The shell of a robot's largest joint, 3,000 a year. The joint's axis is z, a side branch runs along x, and they cross at the datum.

- Gear unit, 142 mm across, enters from -z. Its front plate rests at z = -32, held by twelve M5 on a 132 mm circle that reach 11 mm further.
- Motor stator, 115 mm across, glued in from z = -22.5 to 2.5; windings 8 mm longer each way.
- Rear plate from +z, seated at z = 13: 113 mm pilot, four M3 on a 125 mm circle, at 30°, 150°, 210° and 330° from the branch.
- At -z the shell ends at -85.5 with a seat for a ring 147 x 151 x 1 mm.
- Branch: a V-clamp flange, 126 mm across, centred at x = 84, with hollows for 18 mating V teeth, their flanks at 30° to its face. The tooth toward -z is 3 mm wider than the others, so that the joint goes together in one position.
- A lid closes the +z side. A 7 mm wire bundle passes from there, beside the motor, into the branch.
- Peak moment 433 N m; IP54; 160 mm across at most; light.

The wires need a room that wraps round the motor and turns into the branch. No drill or straight core makes that, so the shell is cast in A356 in a steel die with a sand core, and only seats, neck, rim, hollows and threads are machined.

The outside is 151 mm across, with 4 mm walls. Inside, a barrel of 123 mm holds the stator, and the 10 mm between barrel and shell take the wire bundle. Four ribs on the barrel carry the rear plate's screws; two of them reach across to the shell.

The gear's bore, the step at z = -32, the stator's bore and the lower ring seat are all turned from the output end, so they share one axis.

The lid's rim slopes 20°. It passes 2 mm above the branch and falls to z = 22.5 at the back, which opens the electronics' side to the hand.

The branch ends in a neck 118 mm outside and 110 mm inside. There 433 N m give 11 MPa. A thicker end wall stands behind it, where the neck meets the shell.

The part in FreeCAD (millimetres):

```python
"""Large housing."""

import FreeCAD as App
import Part
from FreeCAD import Vector
from math import cos, pi, radians, sin, sqrt, tan

UPPER_OFFSET = 176
PITCH = {3: 0.5, 5: 0.8}
DRILL_POINT = 140
RIM_ANGLE, RIM_RISE = 20, 2  # the cap's rim slopes away from the branch, and passes this far above it
RIM_SLOPE = tan(radians(RIM_ANGLE))
SLIDE_RING = 1
SLIDE_RING_WIDTH = 2
GEAR_SEAT_OVER = 0.02  # the middle of H7
FLANK = tan(radians(30))  # of the teeth and of the clamp's groove
TEETH = 18
KEY_EXTRA = 3
HOLLOW_FACE, TOOTH_FACE = -0.4, 0.8  # the flanges' faces, from the middle of the clamp into each
CAST_NECK = 4  # wall of a cast flange's neck
GEAR_SCREWS = 12
REAR_PLATE = 6
PLATE_SCREW_ANGLES = (30, 150, 210, 330)
PLATE_SCREW = 12
RIB = 7

radius = 75.5  # housing
wall = 4
out = 92  # from the branch's axis to the output clamp
branch = UPPER_OFFSET - 92  # from the joint's axis to the branch's clamp
band = 13
rim, neck, mouth, edge, hollow = 63, 59, 55, 2.4, 2  # clamped flange: outer, neck and bore radius, thickness at the edge, depth of a hollow
root = 1  # radius in the corners of the neck
end_wall = 7  # of a casting behind the neck; it thickens as much again toward the shell
screw = 5  # of clamp, gear and output flange
gear_r = 71
gear_screw = (66, 45)  # radius, length
stack = (11, 14, 25.5, 3.5, 5)  # widths of output flange, circular spline, bearing, brim, front plate
stator_r, laminations, end_turns = 57.5, 25, 8

# The stations (z_...) count from the middle of the output clamp toward the cap.
z_outer = stack[0] + stack[1] + 1
z_shoulder = z_outer + stack[2] + stack[3] + stack[4]
z_stator = z_shoulder + 1.5 + end_turns
z_stator_end = z_stator + laminations
z_seat = z_stator_end + end_turns + 2.5
flank_foot, throat = edge + (rim - neck) * FLANK, neck - CAST_NECK
gear_grip = z_outer + gear_screw[1] - z_shoulder
z_trough = z_shoulder + gear_grip + screw + 2
post_r = stator_r + 5
zero = -out

ORIGIN, X, Y, Z = Vector(0, 0, 0), Vector(1, 0, 0), Vector(0, 1, 0), Vector(0, 0, 1)


def polar(radius, angle):
    return radius * cos(radians(angle)), radius * sin(radians(angle))


def circle_of(radius, count, start=0):
    return [polar(radius, start + 360 * k / count) for k in range(count)]


gear_spots = circle_of(gear_screw[0], GEAR_SCREWS, 15)
plate_spots = [polar(post_r, a) for a in PLATE_SCREW_ANGLES]


def section(points):
    """The half section (radius, z) of a round piece. A third number at a corner chamfers it, or rounds it if it is negative."""
    corners = []
    for k, (r, z, *size) in enumerate(points):
        p = Vector(r, 0, z)
        if not size:
            corners.append([p])
            continue
        last, following = points[k - 1], points[(k + 1) % len(points)]
        before = (Vector(last[0], 0, last[1]) - p).normalize()
        after = (Vector(following[0], 0, following[1]) - p).normalize()
        if size[0] > 0:
            corners.append([p + before * size[0], p + after * size[0]])
        else:
            rounding, half = -size[0], before.getAngle(after) / 2
            reach = rounding / tan(half)
            middle = (before + after).normalize() * (rounding / sin(half) - rounding)
            corners.append([p + before * reach, p + middle, p + after * reach])
    edges = []
    for k, corner in enumerate(corners):
        if len(corner) == 3:
            edges.append(Part.Arc(*corner).toShape())
        elif len(corner) == 2:
            edges.append(Part.LineSegment(*corner).toShape())
        edges.append(Part.LineSegment(corner[-1], corners[(k + 1) % len(corners)][0]).toShape())
    return Part.Face(Part.Wire(edges))


def turned(half_section):
    return half_section.revolve(ORIGIN, Z, 360)


def sideways(shape):
    """Turns z along the branch."""
    return shape.rotated(ORIGIN, Y, 90)


def tap_depths(d, grip):
    """Depth of the thread and of its core hole, for a screw that goes in so far."""
    return grip + 2 * PITCH[d], grip + 4 * PITCH[d]


def tap(z, spots, d, grip, downward=False):
    """Blind holes that end in the drill's point."""
    thread, core = tap_depths(d, grip)
    core_r = (d - PITCH[d]) / 2
    hole = turned(section([(0, 0), (d / 2, 0), (d / 2, thread), (core_r, thread), (core_r, core),
                           (0, core + core_r / tan(radians(DRILL_POINT / 2)))]))
    if downward:
        hole = hole.rotated(ORIGIN, X, 180)
    return [hole.translated(Vector(x, y, z)) for x, y in spots]


def solid_neck(height):
    """The clamped flange before it is cored, with a foot that lies in its casting."""
    shoulder = height - band / 2
    return turned(section([(0, height - HOLLOW_FACE), (rim, height - HOLLOW_FACE), (rim, height - edge),
                           (neck, height - flank_foot, -root), (neck, shoulder, -root),
                           (rim, shoulder), (rim, shoulder - 1), (0, shoulder - 1)]))


def hollows():
    """The ring of V prisms. They point down; the wide one lies along x."""
    apex = -(HOLLOW_FACE + hollow)
    start = throat - 1.5
    prisms = []
    for k in range(TEETH):
        tip = KEY_EXTRA / 2 * (k == 0)
        base = tip + (TOOTH_FACE - apex) / FLANK
        points = [(-base, TOOTH_FACE), (-tip, apex), *([(tip, apex)] if tip else []), (base, TOOTH_FACE), (-base, TOOTH_FACE)]
        profile = Part.Face(Part.makePolygon([Vector(start, y, z) for y, z in points]))
        prisms.append(profile.extrude(Vector(rim - throat + 2, 0, 0)).rotated(ORIGIN, Z, 360 * k / TEETH))
    return prisms


def bezier_face(net):
    surface = Part.BezierSurface()
    surface.increase(len(net) - 1, len(net[0]) - 1)
    for u, row in enumerate(net, 1):
        for v, pole in enumerate(row, 1):
            surface.setPole(u, v, pole)
    return surface.toShape()


def blended_branch():
    """The branch's outside: a circle at its end, which flows into the barrel, tightly above and below and broadly at the sides."""
    end, inside, step = branch - band / 2, -5, pi / 6
    below = min(6, out - band / 2 - SLIDE_RING - radius - 1)

    def rail(angle):
        c, s = cos(angle), sin(angle)
        y, z = (radius - 0.7) * s, radius * c
        x = sqrt((radius - 0.4) ** 2 - y * y)
        blend = (1.2 if c > 0 else below) * c * c + 0.3 * radius * s * s
        rise = blend * c / sqrt(c * c + 0.2 * s * s)
        return [Vector(end, radius * s, z), Vector(x + 0.4 * min(blend, end - x), radius * s, z), Vector(x, y, z + 0.4 * rise),
                Vector(x - 0.2, y, z + rise), Vector(inside, 0.8 * y, z + rise)]

    def handle(angle, way, near=0.001):
        return [p + (b - a) * (way * 2 / 3 * tan(step / 4) / near) for a, p, b in zip(rail(angle - near), rail(angle), rail(angle + near))]

    faces = []
    for k in range(12):
        net = [rail(k * step), handle(k * step, 1), handle((k + 1) * step, -1), rail((k + 1) * step)]
        faces += [bezier_face([row[:4] for row in net]), bezier_face([row[3:] for row in net])]
    ends = [Part.Face(Part.Wire([e for f in faces for e in f.Edges if abs(e.CenterOfMass.x - x) < 1e-4])) for x in (end, inside)]
    skin = Part.makeCompound(faces + ends)
    skin.sewShape()
    return Part.makeSolid(skin.Shells[0])


def housing_skin():
    """The outer body; its origin is where the joint's axis and the branch's cross."""
    bottom = band / 2 - out
    barrel = Part.makeCylinder(radius, 2 * radius - bottom, Vector(0, 0, bottom)).rotated(ORIGIN, Z, 180)
    height, reach = radius * (1 - RIM_SLOPE) + RIM_RISE, 2 * radius
    above = Part.Face(Part.makePolygon([
        Vector(-reach, -reach, height - reach * RIM_SLOPE),
        Vector(reach, -reach, height + reach * RIM_SLOPE),
        Vector(reach, -reach, 2 * reach),
        Vector(-reach, -reach, 2 * reach),
        Vector(-reach, -reach, height - reach * RIM_SLOPE),
    ])).extrude(Vector(0, 2 * reach, 0))
    return barrel.fuse(blended_branch()).cut(above)


def housing_room():
    """The cored room round the motor's barrel and in the branch, through which the bus runs."""
    inner, barrel = radius - wall, stator_r + wall
    room_end = branch - band / 2 - end_wall
    room = sideways(turned(section([(0, 0), (inner - 1, 0), (inner - 1, room_end - end_wall), (throat, room_end), (0, room_end)])))
    room = room.cut(Part.makeBox(2 * radius, 2 * radius, radius, Vector(-radius, -radius, -0.8 * mouth - radius)))
    room = room.fuse(Part.makeCylinder(throat, branch + 10, ORIGIN, X))
    floor = zero + z_trough - 1
    room = room.fuse(Part.makeCylinder(inner, radius + 10 - zero - z_trough, Vector(0, 0, floor)))

    sleeve = gear_r + wall - 0.5
    core = turned(section([(0, zero), (sleeve, zero), (sleeve, zero + z_trough), (barrel, zero + z_trough + 2),
                           (barrel, zero + z_seat), (0, zero + z_seat)])).rotated(ORIGIN, Z, PLATE_SCREW_ANGLES[1])
    ribs = []  # ribs that take the rear plate's screws
    for angle in PLATE_SCREW_ANGLES:
        length = (post_r + RIB / 2 if cos(radians(angle)) > 0 else radius) - stator_r
        rib = Part.makeBox(length, RIB, z_seat - z_trough + 1, Vector(stator_r, -RIB / 2, floor))
        rib = rib.makeFillet(2, [e for e in rib.Edges if e.BoundBox.ZLength > 1])
        ribs.append(rib.rotated(ORIGIN, Z, angle))
    return room.cut(core.multiFuse(ribs).removeSplitter())


def housing_seats():
    """The turned section of the output end, from the slide ring's step through the seats of gear, stator and rear plate."""
    end, step, gear = band / 2, radius - SLIDE_RING_WIDTH, gear_r + GEAR_SEAT_OVER / 2
    points = [(radius + 1, end + SLIDE_RING), (step, end + SLIDE_RING), (step, end), (gear, end, 0.4), (gear, z_shoulder),
              (stator_r, z_shoulder, 0.8), (stator_r, z_stator_end), (stator_r - 1, z_stator_end), (stator_r - 1, z_seat + 1)]
    return [(r, z - out, *corner) for r, z, *corner in points]


seats = housing_seats()
part = housing_skin().fuse(sideways(solid_neck(branch))).removeSplitter()
part = part.cut(housing_room())
part = part.cut(turned(section([(0, zero), (radius + 1, zero), *seats, (0, seats[-1][1])])))
part = part.cut([sideways(prism).translated(Vector(branch, 0, 0)) for prism in hollows()])
part = part.cut(tap(zero + z_shoulder, gear_spots, screw, gear_grip))
part = part.cut(tap(zero + z_seat, plate_spots, 3, PLATE_SCREW - REAR_PLATE, downward=True))

result = part
Part.show(result)
```
